- The mock radiator grille on the nose of a truck-shaped vending machine. It is there to be seen; 200 a year.
- Datum: the nose's centreline, and the floor for heights.
- Bumper behind it: flat, 504 mm wide, from 65 to 356 mm high. It has three level slots 15 mm high with round ends: 250 mm long at height 207, 210 mm at 238 and 170 mm at 269. Wire mesh behind them must show through.
- Two M10 dome-headed bolts, 146 mm either side of the centre, at height 132, pass through grille and bumper.
- A number plate, 206 x 70 mm, is stuck on its face, centred at height 147.
- Two round headlamps, 176 mm across, stand on the same face, 135 mm either side of the centre, at height 395. Keep clear of them.
- Children will lean and kick on it. Indoors.

The bumper backs the grille all over, so it needs no stiffness of its own. 1.5 mm DC01 sheet, laser cut and powder coated, lies flat on it and resists kicks.

The outline is a trapezium, 400 mm wide at the bottom and 200 mm at the top, from 100 to 305 mm high. It narrows upward with the three slots, and its top corners pass about 9 mm clear of the headlamps. The wide foot carries the number plate with room for a bolt on each side.

The slots repeat the bumper's, so the mesh shows through both. Between them 16 mm of metal remains. The bolt holes are 11 mm, which lets the slots be lined up by eye before tightening. Outer corners have a 2 mm radius, as they are at a child's height. Left square from the laser, the cut edges could cut a child's hand, so all of them, the slots' too, are brushed to a 0.3 mm edge break before coating. The program draws them square.

The part in build123d (millimetres):

```python
"""Grille."""

import math
from build123d import *

SHEET = 1.5  # doors, liners and trim
EDGE_BREAK = 0.3  # all cut edges are brushed before coating; they are drawn square
CLEAR = {3: 3.4, 4: 4.5, 5: 5.5, 6: 6.6, 8: 9, 10: 11}  # ISO 273, medium
GRILLE = (400, 200, 100, 305)  # width below, width above, lower and upper edge
GRILLE_SLOTS = [(250, 207), (210, 238), (170, 269)]
GRILLE_BOLTS = [(-146, 132), (146, 132)]


def outline(points):
    """A face through corners (u, v) or (u, v, radius)."""
    spots = [Vector(p[0], p[1]) for p in points]
    ends, edges = [], []
    for k, here in enumerate(spots):
        radius = points[k][2] if len(points[k]) > 2 else 0
        back, ahead = (spots[k - 1] - here).normalized(), (spots[(k + 1) % len(spots)] - here).normalized()
        reach = radius / math.tan(math.radians(back.get_angle(ahead)) / 2) if radius else 0
        ends.append((here + back * reach, here + ahead * reach, -back))
    for k, (start, end, heading) in enumerate(ends):
        if (start - ends[k - 1][1]).length > 1e-6:
            edges.append(Edge.make_line(ends[k - 1][1], start))
        if (end - start).length > 1e-6:
            edges.append(Edge.make_tangent_arc(start, heading, end))
    face = Face(Wire(edges))
    return face if face.normal_at().Z > 0 else -face


def rounds(points, d, mode=Mode.SUBTRACT):
    with Locations(*points):
        Circle(d / 2, mode=mode)


def grille_slots(mode):
    for length, z in GRILLE_SLOTS:
        with Locations((0, z)):
            SlotOverall(length, 15, mode=mode)


with BuildPart() as grille:
    wide, narrow, low, high = GRILLE
    with BuildSketch():
        add(outline([(-wide / 2, low, 2), (wide / 2, low, 2), (narrow / 2, high, 2), (-narrow / 2, high, 2)]))
        grille_slots(Mode.SUBTRACT)
        rounds(GRILLE_BOLTS, CLEAR[10])
    extrude(amount=SHEET)

result = grille.part
```
